This link joins the shoulder and elbow of a 25 kg grinding robot, whose parallel axes are 860 mm apart and whose reducers present their output faces in one common plane: 160 mm round with twelve M12 threads on a 128 mm circle at the shoulder, 130 mm round with nine M10 on 102 mm at the elbow. From each face an 8 mm dowel stands out 10 mm, 35 mm behind the axis, and old grease leaves at the centre; the reducers' cases, 186 and 152 mm round, end 10 mm short of the faces, and the heads of the shoulder's case screws, on a 204 mm circle, 30 mm short. It carries the shoulder's 40 mm buffer on a 24 mm bush, 132 mm from that axis and 21° forward of the centre line (24 kN), and is struck by the elbow's buffers 146 mm (10° forward) and 142 mm (30° behind) from the elbow axis (11 kN); two 19 mm cables must pass from joint to joint under cover. The shoulder drives it with 1,570 N m (3,180 N m at peak), the elbow reacts with 600 N m (1,500 N m at peak), and the turning column twists it with 1,300 N m (3,180 N m at peak); 300 a year are wanted, for a dusty cell.

Twist decides the section. A closed box about 123 by 96 mm at its narrowest, with 9 mm walls, sees 3,180,000 / (2 × 114 × 87 × 9) = 18 MPa at peak. With one wide side left open it would see about 410 MPa, too much for cast aluminium.

It is sand cast in A356-T6 round one core. The core rests on three prints, which become useful openings: one behind each reducer, for the screws and cables, and a 56 mm window halfway up for clamping the cables. The window is round, with an 18 mm rim, because it interrupts a twisted wall.

Each reducer bolts to an 18 mm web in a milled recess that centres it. The shoulder buffer's bush is sunk 30 mm into a cast boss, so the bore takes the blow. Two 25 mm bosses with filleted roots meet the elbow's buffers. All seats lie on two opposite sides, so both hubs can be milled in one set-up and stay parallel.

CAD program (build123d, mm):

```python
"""Lower arm. The shoulder's axis (axis 2) is the y axis, and z runs to the elbow's (axis 3); -x is forward, and the reducers' output faces lie at y = 111."""

import math
from functools import cache
from typing import NamedTuple
from build123d import *

ARM_LENGTH = 860  # axis 2 to axis 3
DRAFT = math.tan(math.radians(1.3))
STOCK = 3  # on cast faces that are machined
PLAY = 0.03
CAST_BREAK = 0.5
BUFFER_BUSH = 24
BUFFER_SUNK = 30
BUFFER_BOSS = 42


class Thread(NamedTuple):
    pitch: float
    clearance: float
    head: float
    key: float
    sunk: float


METRIC = {
    3: Thread(0.5, 3.4, 5.5, 2.5, 6),
    4: Thread(0.7, 4.5, 7, 3, 8),
    5: Thread(0.8, 5.5, 8.5, 4, 10),
    6: Thread(1, 6.6, 10, 5, 12),
    8: Thread(1.25, 9, 13, 6, 16),
    10: Thread(1.5, 11, 16, 8, 20),
    12: Thread(1.75, 13.5, 18, 10, 20),
}
FLAT_WASHERS = {5: (5.3, 10, 1), 6: (6.4, 12, 1.6), 10: (10.5, 20, 2), 12: (13, 24, 2.5)}  # ISO 7089: bore, outside, thickness
POINT = math.tan(math.radians(20))  # of a 140 degree drill


def polar(r, degrees):
    return r * math.cos(math.radians(degrees)), r * math.sin(math.radians(degrees))


def ring_of(d, count, start=0):
    return [polar(d / 2, start + 360 * k / count) for k in range(count)]


def disc(d, x=0, y=0):
    return [(x, y, d / 2)]


def oblong(x0, x1, y0, y1, r):
    return [(x1 - r, y0 + r, r), (x1 - r, y1 - r, r), (x0 + r, y1 - r, r), (x0 + r, y0 + r, r)]


def rounded(corners):
    """The circles that round a polygon's corners (x, y, radius), anticlockwise; a hollow corner's radius comes out negative."""
    circles = []
    for before, (x, y, r), after in zip(corners[-1:] + corners, corners, corners[1:] + corners):
        a, b = Vector(before[0] - x, before[1] - y).normalized(), Vector(after[0] - x, after[1] - y).normalized()
        centre = Vector(x, y) + (a + b).normalized() * (r / math.sin(math.radians(a.get_angle(b)) / 2))
        circles.append((centre.X, centre.Y, r if b.cross(a).Z > 0 else -r))
    return circles


def shrunk(outline, by):
    return [(x, y, r - by) for x, y, r in outline]


def arcs(outline, inset=0):
    """An outline is a band laid anticlockwise round circles (x, y, r). Gives each arc: centre, radius, and the outward direction at both ends."""
    pairs = zip(outline, outline[1:] + outline)
    out = [math.degrees(math.atan2(v - y, u - x) - math.acos((r - s) / math.hypot(u - x, v - y))) for (x, y, r), (u, v, s) in pairs]
    return [(x, y, r - inset, a, a + (b - a) % 360 - 360 * (r < 0)) for (x, y, r), a, b in zip(outline, out[-1:] + out, out)]


def wire(outline, at=Plane.XY, inset=0):
    if len(outline) == 1:
        x, y, r = outline[0]
        return Wire.make_circle(r - inset, shifted(at, x, y))
    spans = [[at.from_local_coords(Vector(x, y) + Vector(polar(r, t))) for t in (a, (a + b) / 2, b)] for x, y, r, a, b in arcs(outline, inset)]
    return Wire([e for s, t in zip(spans, spans[1:] + spans) for e in (Edge.make_three_point_arc(*s), Edge.make_line(s[2], t[0]))])


def sketch(outline, at=Plane.XY, inset=0):
    return Face(wire(outline, at, inset))


def prism(outline, at, height, inset=0):
    return Solid.extrude(sketch(outline, at, inset), at.z_dir * height)


def turned(profile, at=Plane.XY):
    """A solid of revolution about the plane's z, from (radius, z) corners."""
    section = Face(Wire.make_polygon([at.from_local_coords((r, 0, z)) for r, z in profile]))
    return Solid.revolve(section, 360, Axis(at.origin, at.z_dir))


def steps(*rows):
    """Corners of a stepped shaft or bore, from (diameter, z from, z to)."""
    return [(d / 2, z) for d, *ends in rows for z in ends]


def shifted(at, x, y, z=0):
    return Plane(at.from_local_coords((x, y, z)), at.x_dir, at.z_dir)


def near(y, x=0, z=0):
    """A face that looks toward -y; its x and y are the link's x and z."""
    return Plane((x, y, z), (1, 0, 0), (0, -1, 0))


def far(y, x=0, z=0):
    """A face that looks toward +y; its x and y are the link's x and -z."""
    return Plane((x, y, z), (1, 0, 0), (0, 1, 0))


def slab(outline, y0, y1, parting=0, edges=(0, 0), inset=0, draft=DRAFT):
    """A side outline from y0 to y1, drafted away from the parting, with its two rims rounded."""
    ys = [y0, parting, y1] if y0 < parting < y1 else [y0, y1]
    widest = min(max(parting, y0), y1)
    solid = Solid.make_loft([wire(outline, near(y), inset + draft * abs(y - widest)) for y in ys], ruled=True)
    for y, r in zip((y0, y1), edges):
        if r:
            solid = solid.fillet(r, [e for e in solid.edges() if abs((e @ 0.3).Y - y) < 1e-4 and abs((e @ 0.7).Y - y) < 1e-4])
    return solid


class Facing(NamedTuple):
    """An open flat face."""
    name: str
    at: Plane
    outline: list
    stock: float = STOCK

    def cutters(self):
        return [prism(self.outline, self.at, self.stock + 1)]


class Pocket(NamedTuple):
    name: str
    at: Plane
    outline: list
    depth: float

    def cutters(self):
        return [prism(self.outline, self.at, -self.depth)]


class Bore(NamedTuple):
    """A round seat with a flat floor. lead: its chamfer; cored: the hole that is there already."""
    name: str
    at: Plane
    d: float
    depth: float
    lead: float = 0
    cored: float = 0

    def cutters(self):
        mouth = [(self.d / 2 + self.lead, 0), (self.d / 2, -self.lead)] if self.lead else [(self.d / 2, 0)]
        return [turned([(0, 0), *mouth, (self.d / 2, -self.depth), (0, -self.depth)], self.at)]


class Holes(NamedTuple):
    """Drilled holes. sunk: diameter and depth of a counterbore."""
    name: str
    at: Plane
    spots: list
    d: float
    depth: float
    sunk: tuple = ()
    reamed: bool = False

    def cutters(self):
        rows = [(self.sunk[0], 0, -self.sunk[1]), (self.d, -self.sunk[1], -self.depth)] if self.sunk else [(self.d, 0, -self.depth)]
        if self.reamed:
            rows.append((self.d - 0.2, -self.depth, -self.depth - 1))
        profile = [(0, 0), *steps(*rows), (0, rows[-1][2] - rows[-1][0] / 2 * POINT)]
        return [turned(profile, shifted(self.at, *spot)) for spot in self.spots]


class Tapped(NamedTuple):
    """Threaded holes; the tap drill goes three pitches further, or to drilled."""
    name: str
    at: Plane
    spots: list
    m: float
    depth: float
    fine: float = 0
    drilled: float = 0

    @property
    def pitch(self):
        return self.fine or METRIC[self.m].pitch

    @property
    def core(self):
        return round(self.m - self.pitch + 0.01, 1), self.drilled or self.depth + 3 * self.pitch

    def cutters(self):
        d, deep = self.core
        profile = [(0, 0), *steps((self.m, 0, -self.depth), (d, -self.depth, -deep)), (0, -deep - d / 2 * POINT)]
        return [turned(profile, shifted(self.at, *spot)) for spot in self.spots]

    def threads(self):
        ends = [[list(self.at.from_local_coords((*spot, z))) for z in (0, -self.depth)] for spot in self.spots]
        return [{"male": False, "d": self.m, "pitch": self.pitch, "from": a, "to": b} for a, b in ends]


class Break(NamedTuple):
    """A 45 degree break round a machined face, whose outlines may overlap. spare: stretches where metal stands in the cutter's way."""
    name: str
    at: Plane
    outlines: list
    spare: list = []
    size: float = CAST_BREAK

    def cutters(self):
        low = self.size + 0.5
        stays = [Solid.make_loft([wire(outline, self.at.offset(z), self.size + z) for z in (-low - 0.5, 0.2)], ruled=True) for outline in self.outlines]
        stays += [prism(outline, self.at.offset(1), -low - 2) for outline in self.spare]
        return [solid for outline in self.outlines for solid in prism(outline, self.at.offset(-low), low + 0.1, -0.4).cut(*stays).solids()]


def dowel_slot(name, at, spot, d, depth):
    """The pilot centres the piece and the dowel only clocks it, so its hole is drawn out 0.5 toward the axis and away."""
    r, angle = math.hypot(*spot), math.degrees(math.atan2(spot[1], spot[0]))
    return Pocket(name, at, [(*polar(r + out, angle), (d + PLAY) / 2) for out in (-0.5, 0.5)], depth)


def screw_holes(name, at, spots, m, depth, sunk=0):
    return Holes(name, at, spots, METRIC[m].clearance, depth, (METRIC[m].sunk, sunk) if sunk else ())


def zero_notch(at, r, degrees=0):
    """Half of a joint's zero mark: at zero, a 4 mm gauge lies in the notches of both links."""
    return Pocket("zero notch", at, [(*polar(r + out, degrees), 2) for out in (2, 12)], 5)


def buffer_seat(at):
    """The bore takes the blow; the screw only keeps the bush in it."""
    return [Bore("buffer bush H7", at, BUFFER_BUSH, BUFFER_SUNK, 0.5), Tapped("buffer screw", at.offset(-BUFFER_SUNK), [(0, 0)], 6, 12)]


def cut(*features):
    """Takes the features out of the part that is being built."""
    for feature in features:
        add(feature.cutters(), mode=Mode.SUBTRACT)


class Cycloid(NamedTuple):
    """A two-stage cycloidal reducer. z = 0 is its flange's seat, +z the output side."""
    flange: float
    thick: float
    body: float
    rear: float
    length: float
    circle: float
    m: int
    count: int
    carrier: float
    out_circle: float
    out_m: int
    out_count: int

    @property
    def case_spots(self):
        return ring_of(self.circle, self.count, 180 / self.count)

    @property
    def out_spots(self):
        return ring_of(self.out_circle, self.out_count, 180 / self.out_count)


DA45 = Cycloid(221, 22, 186, 18, 62, 204, 10, 16, 160, 128, 12, 12)
RV60 = Cycloid(183, 18, 152, 15, 55, 168, 8, 16, 130, 102, 10, 9)
CARRIER_WEB, CARRIER_PILOT = 18, 5
CARRIER_DOWEL = (35, 0)
ARM_SEAT_Y = 111


def carrier_seat(name, at, rv):
    """at: the carrier's face, looking at the carrier."""
    spots = [(x, -y) for x, y in rv.out_spots]
    return [
        Bore(f"{name} carrier pilot H7", at.offset(CARRIER_PILOT), rv.carrier, CARRIER_PILOT, 1),
        screw_holes(f"{name} carrier screws", at, spots, rv.out_m, CARRIER_WEB + 5),
        dowel_slot(f"slot for the {name} dowel", at, CARRIER_DOWEL, 8, 11),
        Tapped(f"{name} grease drain", at, [(0, 0)], 10, CARRIER_WEB + 5, fine=1),
    ]


SKIRT_Y, SHOULDER_BUFFER = 74, (132, 111)  # the face of the arm's stop pad, and radius and angle of the buffer on it
ARM_SIDE = [(0, 0, 119), (609.5, 120, -500), (-2891, 330, 3000), (0, ARM_LENGTH, 92), (-819, 500, -800), (-671, 385, -650)]
ARM_NEAR, ARM_FAR, ARM_PARTING, ARM_WALL, ARM_EDGE = 90, 186, 138, 9, 11
SKIRT_R, CAP_Y, ELBOW_ZERO = 120.3, 198, -12
ARM_BOSSES, ARM_BOSS_D = [(-25, 716), (71, 737)], 26
STOP_PAD = rounded([(-52, 98, 3), (27, 108, 4), (30, 121, 5), (47, 137, 8), (-5, 151, 110), (-66, 134, 8)])
STOP_PAD_HOLE = (-3, 131)
ARM_HUBS = [(0, DA45, 160, 176), (ARM_LENGTH, RV60, 128, 144)]  # z, reducer, opening and screw circle of its cap
WINDOW_X, WINDOW_Z, WINDOW_D, WINDOW_RIM = 44, 450, 56, 18  # the core's middle print: round and thick-rimmed, since the waist twists this box
WINDOW_SPOTS = ring_of(WINDOW_D + WINDOW_RIM, 4)


def arm_hub(z):
    return near(ARM_SEAT_Y, 0, z)


def arm_boss(at):
    """A stop for the elbow's buffers, blended into the arm's face."""
    r, high, blend = ARM_BOSS_D / 2, ARM_NEAR - SKIRT_Y + 3, 4
    with BuildPart() as boss:
        with BuildSketch(Plane.XZ) as half:
            Polygon((0, -2), (r + blend + 1, -2), (r + blend + 1, 0), (r - 0.5, 0), (r - 1, high), (0, high), align=None)
            for corner, radius in (((r - 0.5, 0), blend), ((r - 1, high), 2)):
                fillet(half.vertices().sort_by_distance((*corner, 0))[0], radius)
        revolve(axis=Axis.Z)
    return at.location * boss.part


@cache
def arm_skin():
    with BuildPart() as skin:
        add(slab(ARM_SIDE, ARM_NEAR, ARM_FAR, ARM_PARTING, (ARM_EDGE, ARM_EDGE)))
        add(turned([(0, SKIRT_Y - 2), (118.6, SKIRT_Y - 2), (SKIRT_R, ARM_PARTING), (119.6, 160), (0, 160)], far(0)))  # skirt round the reducer's screws
        add(slab(STOP_PAD, SKIRT_Y - 3, ARM_NEAR + 12, ARM_PARTING))
        add(slab(disc(BUFFER_BOSS + 3, *polar(*SHOULDER_BUFFER)), SKIRT_Y - 3, ARM_NEAR + 14, ARM_PARTING))
        for x, z in ARM_BOSSES:
            add(arm_boss(near(ARM_NEAR, x, z)))
        for z, _, _, circle in ARM_HUBS:
            add(slab(disc(circle + 18, 0, z), ARM_FAR - 4, CAP_Y + STOCK, ARM_PARTING))
        add(slab(disc(WINDOW_D + 2 * WINDOW_RIM, WINDOW_X, WINDOW_Z), ARM_FAR - 4, CAP_Y + STOCK, ARM_PARTING))
        for z, rv, _, _ in ARM_HUBS:
            r, floor = rv.body / 2 + 4, CARRIER_PILOT + STOCK
            add(turned([(0, floor), (r - 2, floor), (r, floor + 2), (r + 1.5, 50), (0, 50)], arm_hub(z)), mode=Mode.SUBTRACT)
    return skin.part


@cache
def arm_room():
    web = ARM_SEAT_Y + CARRIER_WEB + STOCK
    with BuildPart() as room:
        add(slab(ARM_SIDE, ARM_NEAR + ARM_WALL, ARM_FAR - ARM_WALL, ARM_PARTING, (6, 6), ARM_WALL))
        for z, rv, opening, _ in ARM_HUBS:
            r = rv.body / 2 + 22
            add(turned([(0, 80), (r + 6, 80), (r, web - 6), (r - 6, web), (0, web)], far(0, 0, z)), mode=Mode.SUBTRACT)
            add(slab(disc(opening + 1, 0, z), ARM_FAR - 20, CAP_Y + 30, ARM_PARTING))
        add(slab(disc(WINDOW_D, WINDOW_X, WINDOW_Z), ARM_FAR - 20, CAP_Y + 30, ARM_PARTING))
        add(slab(disc(BUFFER_BOSS, *polar(*SHOULDER_BUFFER)), ARM_NEAR, SKIRT_Y + BUFFER_SUNK + 21), mode=Mode.SUBTRACT)
    return room.part


WINDOW_SEAT, CAP_DRAFT = far(CAP_Y, WINDOW_X, WINDOW_Z), DRAFT * (CAP_Y - ARM_FAR + 4)
ARM_EARTH = far(ARM_SEAT_Y + CARRIER_WEB, -35)
GATE_FLAT = Facing("flat where the gate was", Plane((0, ARM_PARTING, 0.9 - SKIRT_R), (1, 0, 0), (0, 0, -1)), oblong(-38, 38, -38, 38, 1))
ARM_INSIDE = [
    Facing("skirt and stop pad", near(SKIRT_Y), [(0, 0, 124), (0, 100, 80)]),
    Bore("room for the reducer's screws", near(SKIRT_Y), 224, 10, 0.5, 190),
    Tapped("stop pad", near(SKIRT_Y), [STOP_PAD_HOLE], 6, 12),
    *buffer_seat(near(SKIRT_Y, *polar(*SHOULDER_BUFFER))),
    zero_notch(near(SKIRT_Y), 115.5, 180),
    zero_notch(near(ARM_NEAR, 0, ARM_LENGTH), 84, ELBOW_ZERO),
    *[Bore("hub floor", arm_hub(z).offset(CARRIER_PILOT + STOCK + 3), rv.body + 4, STOCK + 3) for z, rv, _, _ in ARM_HUBS],
    *carrier_seat("shoulder", arm_hub(0), DA45),
    *carrier_seat("elbow", arm_hub(ARM_LENGTH), RV60),
    Break("skirt and stop pad", near(SKIRT_Y), [disc(2 * SKIRT_R - 3.3), *[shrunk(outline, 0.65) for outline in (STOP_PAD, disc(BUFFER_BOSS + 3, *polar(*SHOULDER_BUFFER)))]]),
]
ARM_OUTSIDE = [
    *[Facing("cap seat", far(CAP_Y, 0, z), disc(circle + 22)) for z, _, _, circle in ARM_HUBS],
    Facing("window seat", WINDOW_SEAT, disc(WINDOW_D + 2 * WINDOW_RIM + 2)),
    *[Bore("screw seat", far(ARM_SEAT_Y + CARRIER_WEB + STOCK + 1, 0, z), rv.out_circle + FLAT_WASHERS[rv.out_m][1] + 2, STOCK + 1) for z, rv, _, _ in ARM_HUBS],
    *[Tapped("cap screws", far(CAP_Y, 0, z), ring_of(circle, 6), 5, 10) for z, _, _, circle in ARM_HUBS],
    Tapped("window screws", WINDOW_SEAT, WINDOW_SPOTS, 5, 10),
    Tapped("earth screw", ARM_EARTH, [(0, 0)], 5, 9),
    *[Break("cap seat", far(CAP_Y, 0, z), [shrunk(disc(circle + 18), CAP_DRAFT)]) for z, _, _, circle in ARM_HUBS],
    Break("window seat", WINDOW_SEAT, [shrunk(disc(WINDOW_D + 2 * WINDOW_RIM), CAP_DRAFT)]),
]

with BuildPart() as arm:
    add(arm_skin())
    add(arm_room(), mode=Mode.SUBTRACT)
    cut(*ARM_INSIDE, *ARM_OUTSIDE, GATE_FLAT)

result = arm.part
```
